- Carries the track rollers of a carriage that runs inside a belt module. Datum: the carriage's middle, at the height of the guide rods' centres.
- Two 6 mm rods lie at 20 mm either side. Rollers are 24 mm across, 11 mm wide, with 6 mm bore, and run 13.8 mm from a rod's centre. A 1.6 mm washer parts each from the bar. Play must be adjustable.
- The module's mouth above is 41 mm wide.
- The load plate's parts bear at 27 mm height, with M3 screws at 8 and 24 mm along and 16.25 mm across, each way.
- Belt jaws, 39 mm wide, slide in from both ends to 30 mm from the middle; their undersides are at 15.1 mm.
- The belt, HTD 5M and 25 mm wide, passes through the middle between the jaws. The underside of its back is at 21.1 mm, and its teeth hang 2.1 mm lower.
- A felt wiper closes each end.
- Worst roller load is 250 N along its axis.
- We need 60 a year.

Tilting loads call for a long wheelbase, so I put eight rollers on a bar 186 mm long, the outermost 158 mm apart. At 39 mm wide it passes the 41 mm mouth.

The jaws need the space over both ends, so only the middle 60 mm rises to the load plate. The ends are 7.5 mm thick and stop 0.5 mm under the jaws. That is why the bar is steel: 250 N at the outer roller, 49 mm out, bends an end by about 0.03 mm, and aluminium would give three times that.

Four rollers on one side screw into M6 threads. The other four have 5.1 mm through holes, offset by 0.4 mm for eccentric studs, with 12 mm pockets for the nuts.

A 26 mm channel through the middle leaves two rails with the eight M3 threads. Its floor is at 18.8 mm, 0.2 mm under the belt's teeth. A floor at 21 mm would clear only the belt's back, and the teeth would foul it by about 2 mm. Each end has one M3 thread for its wiper. The bar is milled from solid C45 and blackened.

The part in CadQuery (millimetres):

```python
"""Roller bar. Eight rollers on a long steel bar share the tilting moments. Its ends are low, so that the belt's jaws slide in over them. z = 0 is 5 mm below the guide rods' centres."""

import math
import cadquery as cq

ROD_Y = 20
ROLLER_TO_ROD = 13.8
FIXED_ROLLER_XS, SET_ROLLER_XS = (-79, -35, 35, 79), (-57, -13, 13, 57)
ECCENTRIC = 0.4
STUD_NUT_Z = 16.4
BELT_PITCH = 5
BELT_WIDTH = 25
BELT_TOOTH = 2.1  # the teeth hang so far below the belt's back
PITCH_LINE = 0.57
PULLEY_TEETH = 26
AXLE_Z = 6
BAR_LENGTH, BAR_WIDTH, BAR_BOTTOM, BAR_END_TOP = 186, 39, 12.1, 19.6
ANCHOR_LENGTH = 60
PLATE_BOTTOM = 32
BESIDE_BELT = 16.25
BAR_SCREW_XS = (-24, -8, 8, 24)
WIPER_SCREW_Z = 15.8
PITCH = {2: 0.4, 2.5: 0.45, 3: 0.5, 4: 0.7, 5: 0.8, 6: 1, 8: 1.25, 16: 2}
FIXED_ROLLERS, SET_ROLLERS = ([(x, side * (ROD_Y - ROLLER_TO_ROD)) for x in xs] for xs, side in ((FIXED_ROLLER_XS, 1), (SET_ROLLER_XS, -1)))


def tip_radius(teeth):
    return teeth * BELT_PITCH / math.tau - PITCH_LINE


BELT_UNDER = AXLE_Z + tip_radius(PULLEY_TEETH)
CHANNEL_FLOOR = round(BELT_UNDER - BELT_TOOTH - 0.2, 1)  # clears the teeth


def block(length, width, z0, z1):
    return cq.Workplane("XY", origin=(0, 0, z0)).box(length, width, z1 - z0, centered=(True, True, False))


def tapped(size, depth):
    """Blind thread, drilled three pitches deeper. It hangs below the origin."""
    r = (size - PITCH[size]) / 2
    drilled = depth + 3 * PITCH[size]
    tip = drilled + r / math.tan(math.radians(140 / 2))
    return (
        cq.Workplane("XZ")
        .polyline([(0, 0), (size / 2, 0), (size / 2, -depth), (r, -depth), (r, -drilled), (0, -tip)])
        .close()
        .revolve(360, (0, 0), (0, 1))
    )


BAR_SCREWS = [(x, s * BESIDE_BELT) for x in BAR_SCREW_XS for s in (-1, 1)]
STUD_HOLES = [(x + ECCENTRIC, y) for x, y in SET_ROLLERS]

bar = (
    block(BAR_LENGTH, BAR_WIDTH, BAR_BOTTOM, BAR_END_TOP)
    .union(block(ANCHOR_LENGTH, BAR_WIDTH, BAR_BOTTOM, PLATE_BOTTOM))
    .cut(block(BAR_LENGTH, BELT_WIDTH + 1, CHANNEL_FLOOR, PLATE_BOTTOM))
    .copyWorkplane(cq.Workplane("XY", origin=(0, 0, CHANNEL_FLOOR)))
    .pushPoints(FIXED_ROLLERS)
    .hole(6)
    .pushPoints(STUD_HOLES)
    .cboreHole(5.1, 12, CHANNEL_FLOOR - STUD_NUT_Z)
)
for x, y in BAR_SCREWS:
    bar = bar.cut(tapped(3, 8).translate((x, y, PLATE_BOTTOM)))
for end in (-1, 1):
    wiper_screw = tapped(3, 6).rotate((0, 0, 0), (0, 1, 0), end * 90)
    bar = bar.cut(wiper_screw.translate((end * BAR_LENGTH / 2, 0, WIPER_SCREW_Z)))

result = bar
```
